The lid of a bench heater is held shut by a steel tongue that hooks under this part. Datum: the midpoint between two screws, on the plastic bosses below; x points forward.

- Screws: 2.9 mm, at y = ±13.5 mm, driven from above.
- Tongue: 16 mm wide, 1.2 mm thick, with an eye 11 mm wide and 5.5 mm high. Latched, its front face is at x = -0.8 mm, and the eye's lower edge bears 0.4 mm above the bosses.
- The tongue pulls upward with up to 102 N, leaning 7° rearward. The pull must not work it loose.
- On closing, the tongue comes straight down and must be pushed rearward; a light spring resists. On release it swings 5 mm rearward.
- Room: x from -7.7 to 3.9 mm, 35.8 mm wide, 9.4 mm high with screw heads.
- Wiped with ethanol.

The tongue's eye needs a tooth, and the load needs a path to both screws. I make the two in one piece of 6 mm stainless steel: a tooth 8 mm wide that points rearward from a bar between two ears. The eye has 1.5 mm to spare on each side of the tooth. Notches beside it let the eye's side strips pass, with 0.8 mm in front of them.

The tooth reaches 2.7 mm through the eye. Its upper side is a 45° ramp that pushes the tongue back as the lid comes down, and it ends in a 0.25 mm land instead of a sharp edge. The underside slopes by 8°. The pull leans 7°, so it draws the eye slightly inward and does not cam it off.

At 102 N the bar, taken as a beam between the screws, sees about 45 MPa beside the tooth, so strength is no worry. The outline is laser cut, the 3.2 mm holes are drilled, and ramp and underside are ground.

The model, in FreeCAD:

```python
"""Catch. The tooth's underside lies square to the tongue's pull, so that the load does not cam the eye off.

The origin lies at the tooth's tip, 3.5 mm behind the brief's datum; x points forward, and z = 0 is on the bosses.
"""

import math

import FreeCAD as App
import Part
from FreeCAD import Vector

TONGUE_W = 16
CATCH, TOOTH, TOOTH_W, RAMP, HOOK, LAND = (7, 35, 6), 2.7, 8, 45, 8, 0.25
CATCH_HOLES = [(3.5, -13.5), (3.5, 13.5)]
SLOT_W = TONGUE_W + 2


def tan(degrees):
    return math.tan(math.radians(degrees))


def catch_outline():
    """The tooth points rearward from a bar between two ears."""
    length, width, _ = CATCH
    root = TOOTH + 0.8
    half = [
        (length, width / 2),
        (0, width / 2),
        (0, SLOT_W / 2),
        (root, SLOT_W / 2),
        (root, TOOTH_W / 2),
        (0, TOOTH_W / 2),
    ]
    points = half + [(x, -y) for x, y in reversed(half)]
    return Part.Face(Part.makePolygon([Vector(x, y, 0) for x, y in points + points[:1]]))


def slot_wedge(points):
    """A profile in x and z, extruded across the slot."""
    corners = [Vector(x, -SLOT_W / 2, z) for x, z in points + points[:1]]
    return Part.Face(Part.makePolygon(corners)).extrude(Vector(0, SLOT_W, 0))


length, _, t = CATCH
catch = catch_outline().extrude(Vector(0, 0, t))
upright = [e for e in catch.Edges if e.BoundBox.ZLength > t / 2]
catch = catch.makeFillet(0.6, upright)

catch = catch.cut(slot_wedge([(0, LAND), ((t - LAND) / tan(RAMP), t), (0, t)]))
catch = catch.cut(slot_wedge([(0, 0), (length, 0), (length, length * tan(HOOK))]))
for x, y in CATCH_HOLES:
    catch = catch.cut(Part.makeCylinder(1.6, t + 2, Vector(x, y, -1)))

result = catch.removeSplitter()
Part.show(result)
```
